- Job: carries the front bolts of two double seats, side by side across a small bus.
- Datum: middle of the bus for x (across), top of the two support rails for height.
- It lies on two steel rails, 60 wide, centred at x = ±280. Its ends meet steel posts whose inner faces are at x = ±848.
- Seat pans (3 mm) on a sheet plinth (2 mm) are held by M10 x 20 screws from above, at x = ±222, ±422 and ±622.
- The plinths' edges and a middle armrest need M10 screws at x = ±20 and ±824.
- All screws stand in one row. There is no access from below for nuts.
- Load: 5.5 kN down on each double seat over a bump, shared by its three screws.
- Height available above the rails: 20 mm.
- Dry cabin; 400 a year.

There is no room for nuts and only 20 mm of height, so the beam itself has to be the thread. I take solid S355 flat bar, 50 x 15, sawn to 1,696 mm so that it just fits between the posts. A thin-walled tube would need welded nuts at ten places.

An M10 x 20 screw passes 5 mm of sheet and leaves 15 mm in the bar, one and a half diameters, so the full thickness works as thread.

The worst span runs from a rail's edge at 310 to the post at 848, with two screws of 1.83 kN each in it. With free ends the moment is 327 N m. Across a hole the bar has 40 x 15²/6 = 1,500 mm³, so the stress is 218 MPa; welded ends lower it.

The ten holes lie on the centreline and are drilled through and tapped in a jig. The bar is the same from either end, so it can't be fitted the wrong way round.

The part in build123d (millimetres):

```python
"""Seat beam, drawn along z from its end at the brief's x = -848: the middle of the bus is at z = 848. y is up, and the top of the rails is at y = -7.5."""

import math
from collections import namedtuple
from build123d import *

AXLE_Y = 1875
FRAME_X = 888
RAIL = (60, 120, 4)
PILLAR = (40, 60, 3)
SHEET_T = 2
INNER_X = FRAME_X - PILLAR[0]
CABIN_X = INNER_X - 4  # 4 short of the posts; each double seat is centred at half of it
UPPER_Z = 700
LINER_R = 438
CABIN_Y = AXLE_Y - LINER_R - SHEET_T
WALL_Y = CABIN_Y - RAIL[0]
SEAT_BAR, SEAT_X, SEAT_BOLTS, PLINTH_BOLTS = (50, 15), CABIN_X / 2, (-200, 0, 200), (-402, 402)
SEAT_BOLT_Y = WALL_Y + SEAT_BAR[0] / 2
PITCH = {3: 0.5, 4: 0.7, 5: 0.8, 6: 1, 8: 1.25, 10: 1.5, 12: 1.75, 14: 2, 16: 2, 20: 2.5}


def outline(corners, inset=0, z=0):
    """Lines and arcs round corners (x, y, radius) that run anticlockwise, drawn smaller by inset."""
    points = [Vector(c[0], c[1], z) for c in corners]
    runs = []
    for k, corner in enumerate(corners):
        into, out = (points[k] - points[k - 1]).normalized(), (points[(k + 1) % len(points)] - points[k]).normalized()
        turn = math.atan2(into.cross(out).Z, into.dot(out))
        left = Vector(-into.Y - out.Y, into.X + out.X).normalized()
        tip, hand = points[k] + left * (inset / math.cos(turn / 2)), math.copysign(1, turn)
        if len(corner) > 2 and corner[2]:
            radius = max(corner[2] - inset * hand, 1)
            leg = radius * abs(math.tan(turn / 2))
            runs.append([tip - into * leg, tip + left * (hand * radius * (1 / math.cos(turn / 2) - 1)), tip + out * leg])
        else:
            runs.append([tip])
    edges = []
    for run, following in zip(runs, runs[1:] + runs[:1]):
        edges += [Edge.make_three_point_arc(*run)] if len(run) == 3 else []
        edges += [Edge.make_line(run[-1], following[0])] if (run[-1] - following[0]).length > 1e-6 else []
    return edges


def rounded(corners, inset=0):
    return Face(Wire(outline(corners, inset)))


def oblong(x0, x1, y0, y1, radius=0):
    return [(x0, y0, radius), (x1, y0, radius), (x1, y1, radius), (x0, y1, radius)]


def polar(radius, degrees, centre=(0, 0)):
    return centre[0] + radius * math.cos(math.radians(degrees)), centre[1] + radius * math.sin(math.radians(degrees))


def rod(d, start, end):
    way = Vector(end) - Vector(start)
    return Solid.make_cylinder(d / 2, way.length, Plane(start, z_dir=way))


def pierced(piece, holes):
    """Holes are (mouth, direction, diameter, depth, thread pitch or 0)."""
    with BuildPart() as part:
        add(piece)
        for size in sorted({hole[2] for hole in holes}):
            add([rod(d, at, Vector(at) + Vector(way) * depth) for at, way, d, depth, _ in holes if d == size], mode=Mode.SUBTRACT)
    return part.part


OUTWARD = Plane.YZ.location


def point(place, *local):
    return tuple((place * Pos(*local)).position)


Member = namedtuple("Member", "section length place cuts holes")


def member(section, length, place, cuts=(0, 0), holes=()):
    """Holes are given in the bus's frame, and kept in the member's own."""
    back = place.inverse()
    return Member(section, length, place, cuts, [(point(back, *at), point(Rot(*back.orientation), *way), *sizes) for at, way, *sizes in holes])


def crosswise(section, y, z, x0, x1, **features):
    return member(section, x1 - x0, Pos(x0, y, z) * OUTWARD, **features)


def box_section(width, height, wall=0, corner=2):
    outside = oblong(-width / 2, width / 2, -height / 2, height / 2, corner * wall)
    return rounded(outside) - rounded(outside, wall) if wall else rounded(outside)


def down_holes(points, z, d, depth, pitch=0):
    return [((*at, z), (0, 0, -1), d, depth, pitch) for at in points]


SEAT_HOLES = [(side * SEAT_X + x, SEAT_BOLT_Y) for side in (-1, 1) for x in SEAT_BOLTS + PLINTH_BOLTS]
SEAT_BEAM = crosswise(SEAT_BAR, SEAT_BOLT_Y, UPPER_Z + SEAT_BAR[1] / 2, -INNER_X, INNER_X, holes=down_holes(SEAT_HOLES, UPPER_Z + SEAT_BAR[1], 10, SEAT_BAR[1], PITCH[10]))
bar = SEAT_BEAM

with BuildPart() as part:
    extrude(Pos(0, 0, -100) * box_section(*bar.section), amount=bar.length + 200)
    for z, angle, keep in zip((0, bar.length), bar.cuts, (Keep.TOP, Keep.BOTTOM)):
        split(bisect_by=Plane((0, 0, z), z_dir=(0, *polar(1, 90 + angle))), keep=keep)

result = pierced(part.part, bar.holes)
```
